The carriage of a hoe's lift runs on two vertical rods and carries the hoe's motor and spindle. Ten a year.

Datum: the spindle's axis and the carriage's top face; y is rearward.

- Rods of 10 mm stand at y = -50 and 78. Their ball bushes are 19 mm across, with flanges 40 x 25 x 6 mm, flush with the top and held by two M4 screws 29 mm apart in x.
- The lifting screw's nut sits on top at y = 50: body 10.2 mm, two M3 screws 16 mm apart in x.
- The motor stands on top: pilot 25 x 2 mm, four M4 screws on a 35 mm circle.
- A ball bearing, 28 x 7 mm, holds the spindle. Its lower face is 19 mm below the datum, and it goes in from below.

The lift pushes with up to 240 N, and a stone loads the bearing sideways with 375 N. Dust and soil reach the underside.

Bearing, motor pilot and bush bores have to be true to one another, so this is one block of 6061-T6, milled from two sides.

It is 24 mm thick. From below, a 45 mm recess, 5 mm deep, leads to the bearing's seat, which is 0.01 mm tight. The motor's four screws come up through this recess, and their washers lap the bearing's rim and keep it in.

The top is stepped down by 6 mm at the rods, so the bush flanges lie flush. Beyond the round middle the arms are relieved by 8 mm from below, which saves weight. That leaves 10 mm at the bushes.

The nut pushes 50 mm beside the spindle: 240 x 50 = 12 N m. Even if one bush took it all, the metal left beside its bore and threads would see 12 000 / 216 = 56 MPa, a fifth of what 6061-T6 bears.

The part in FreeCAD (millimetres):

```python
"""Carriage. The bushes' flanges lie on steps, flush with its top. Here z = 0 is its underside; the brief's datum, its top face, lies at z = 24."""

import math
import FreeCAD as App
import Part
from FreeCAD import Vector

SIDES = (-1, 1)
CLEAR = {2: 2.4, 3: 3.4, 4: 4.5, 5: 5.5, 6: 6.6, 8: 9}  # clearance holes, ISO 273 medium
press = 0.01
slip = 0.03
carriage_t = 24
rod_ys = (-50, 78)
bush_d = 19
bush_flange = (40, 25, 6)
bush_pcd = 29
carriage_r, carriage_w, carriage_end, carriage_relief, carriage_corner, carriage_blend = 26, 40, 13, 8, 6, 9  # its arms are relieved from below
bush_step = bush_flange[1] / 2 + 1  # from a rod to the step beside its bush's flange
lift_y = 50
nut_body_d = 10.2
nut_pcd = 16
hoe_pcd = 35
hoe_pilot = (25, 2)
hoe_bearing, hoe_recess = (15, 19.2, 28, 7), (45, 5)  # bearing 6902, and the recess for the screws that keep it
seat_lead = 0.4


def polar(pcd, count, start=0):
    return [(pcd / 2 * math.cos(a), pcd / 2 * math.sin(a)) for a in (math.radians(start + 360 * k / count) for k in range(count))]


hoe_screws = polar(hoe_pcd, 4, 45)
nut_screws = [(x, lift_y + y) for x, y in polar(nut_pcd, 2)]
rods = [(0, y) for y in rod_ys]
bush_screws = [(x, y) for _, y in rods for x, _ in polar(bush_pcd, 2)]


def arm_points(side, end):
    """One side of an arm, from its end to the round middle."""
    w, r = carriage_w / 2, carriage_corner
    y = dict(zip(SIDES, rod_ys))[end] + end * carriage_end
    inset = r * (1 - math.sqrt(0.5))  # from a corner's sides to the middle of its arc
    # centre of the blend between the arm's side and the round middle
    cx = w + carriage_blend
    cy = math.sqrt((carriage_r + carriage_blend) ** 2 - cx ** 2)
    half = math.atan2(cy, cx) / 2
    k = carriage_r / (carriage_r + carriage_blend)
    return [
        Vector(side * (w - r), y, 0),
        Vector(side * (w - inset), y - end * inset, 0),
        Vector(side * w, y - end * r, 0),
        Vector(side * w, end * cy, 0),
        Vector(side * (cx - carriage_blend * math.cos(half)), end * (cy - carriage_blend * math.sin(half)), 0),
        Vector(side * k * cx, end * k * cy, 0),
    ]


def carriage_outline():
    edges = []
    for side in SIDES:
        a, b = arm_points(side, -side), arm_points(side, side)
        edges += [
            Part.Arc(a[0], a[1], a[2]).toShape(),
            Part.LineSegment(a[2], a[3]).toShape(),
            Part.Arc(a[3], a[4], a[5]).toShape(),
            Part.Arc(a[5], Vector(side * carriage_r, 0, 0), b[5]).toShape(),
            Part.Arc(b[5], b[4], b[3]).toShape(),
            Part.LineSegment(b[3], b[2]).toShape(),
            Part.Arc(b[2], b[1], b[0]).toShape(),
            Part.LineSegment(b[0], Vector(-b[0].x, b[0].y, 0)).toShape(),
        ]
    return Part.Face(Part.Wire(edges))


seat, bore, step = (hoe_bearing[2] - press) / 2, (bush_d + slip) / 2, carriage_t - bush_flange[2]
p = carriage_outline().extrude(Vector(0, 0, carriage_t))
for end, y in zip(SIDES, rod_ys):
    p = p.cut(Part.makeBox(2 * carriage_r, 2 * bush_step, carriage_t, Vector(-carriage_r, y - bush_step, step)))
    p = p.cut(Part.makeBox(2 * carriage_r, 2 * abs(y), carriage_relief, Vector(-carriage_r, y + end * carriage_r - abs(y), 0)))
p = p.cut(Part.makeCylinder((hoe_pilot[0] + slip) / 2, carriage_t))
p = p.cut(Part.makeCylinder(seat, hoe_recess[1] + hoe_bearing[3]))
p = p.cut(Part.makeCylinder(hoe_recess[0] / 2, hoe_recess[1]))
for d, places in ((2 * bore, rods), (4, bush_screws), (nut_body_d + 0.2, [(0, lift_y)]), (CLEAR[3], nut_screws), (CLEAR[4], hoe_screws)):
    for x, y in places:
        p = p.cut(Part.makeCylinder(d / 2, carriage_t, Vector(x, y, 0)))
p = p.removeSplitter()
rims = [e for e in p.Edges if isinstance(e.Curve, Part.Circle) and e.isClosed()]
p = p.makeChamfer(seat_lead, [e for e in rims for r, z in ((seat, hoe_recess[1]), (bore, step)) if math.isclose(e.Curve.Radius, r, abs_tol=1e-5) and math.isclose(e.Curve.Center.z, z, abs_tol=1e-5)])

result = p
Part.show(result)
```
